In a pedal drive this part sits in front of a servo gearbox, with an 8 mm bracket plate between them, and all distances count from the gearbox's face. The gearbox is 120 mm across, with an 80 mm pilot that stands out 11 mm and four M8 threads on a 100 mm circle; its output, a 58 mm shaft flange and the flange's screw heads reach out to 28 mm. The part must support the 25 mm shaft in a 25 x 47 x 12 mm bearing centred at 63 mm, near a sprocket at 80 mm that pulls sideways with 1.7 kN, and a 10 mm thick arm with a 60 mm plain bush must swing on it about the same axis, its near face at 52 mm. The arm carries the chain's other wheel, so its bush takes the same pull. Two a year are built, for indoor use.

Everything here shares one axis, so the hub is turned from 6061-T6 bar in two chuckings. Its 80.04 mm recess fits over the 3 mm of gearbox pilot that comes through the bracket, and this centres it.

The recess is 26 mm deep. The shaft's screw heads end 20 mm into it, which leaves 6 mm free.

The body is 120 mm across and 44 mm long, so its face stands where the arm begins. Four counterbored holes take long M8 screws through hub and bracket into the gearbox.

From that face a 60 mm spigot stands out 17 mm. The arm's bush turns on its outside, at 1.7 kN / (60 · 10) = 2.8 N/mm², and a circlip groove behind the bush leaves at least 0.1 mm of play. The bearing sits inside the spigot's end, only 17 mm from the sprocket, so the shaft hardly bends. Between bearing and groove 5 mm of metal remains.

CAD program (CadQuery, mm):

```python
"""Drive hub. z = 0 is its face on the bracket, 8 mm in front of the gearbox's face; z points to the sprocket."""

import cadquery as cq

CLEAR = {4: 4.5, 5: 5.5, 6: 6.6, 8: 9, 10: 11, 12: 13.5}
SPOT = {6: 11, 8: 15, 10: 18, 12: 20}  # counterbores for ISO 4762 heads

B6005 = (25, 32, 47, 12)
SEAT_47 = 46.98
GEAR_D = 120
GEAR_PILOT = 80
GEAR_PCD = 100
HUB_L, SPIGOT_D, HUB_SPIGOT = 44, 60, 17
ARM_T = 10

HUB_END = HUB_L + HUB_SPIGOT
CLIP_AT, CLIP_SLOT, CLIP_GROOVE = HUB_L + ARM_T + 0.1, 2.15, 57
HUB = [(GEAR_PILOT / 2 + 0.02, 0), (GEAR_D / 2, 0), (GEAR_D / 2, HUB_L), (SPIGOT_D / 2 - 0.02, HUB_L), (SPIGOT_D / 2 - 0.02, HUB_END),
       (SEAT_47 / 2, HUB_END), (SEAT_47 / 2, HUB_END - B6005[3]), (20, HUB_END - B6005[3]), (20, 26), (GEAR_PILOT / 2 + 0.02, 26)]

INNER = cq.selectors.RadiusNthSelector(0)
OUTER = cq.selectors.RadiusNthSelector(-1)

hub = (
    cq.Workplane("XZ")
    .polyline(HUB)
    .close()
    .revolve(360, (0, 0, 0), (0, 1, 0))
    .edges(OUTER).chamfer(0.5)  # both rims of the flange
    .faces("<Z").edges(INNER).chamfer(0.5)
    .faces(">Z").edges(INNER).chamfer(0.5)
    .faces(">Z").edges(OUTER).chamfer(0.8)
)

# For a circlip DIN 471 60 x 2.
clip_groove = (
    cq.Workplane("XY", origin=(0, 0, CLIP_AT))
    .circle(SPIGOT_D / 2)
    .circle(CLIP_GROOVE / 2)
    .extrude(CLIP_SLOT)
)
hub = hub.cut(clip_groove)

hub = (
    hub.copyWorkplane(cq.Workplane("XY", origin=(0, 0, HUB_L)))
    .polarArray(GEAR_PCD / 2, 45, 360, 4)
    .cboreHole(CLEAR[8], SPOT[8], 9)
)

result = hub
```
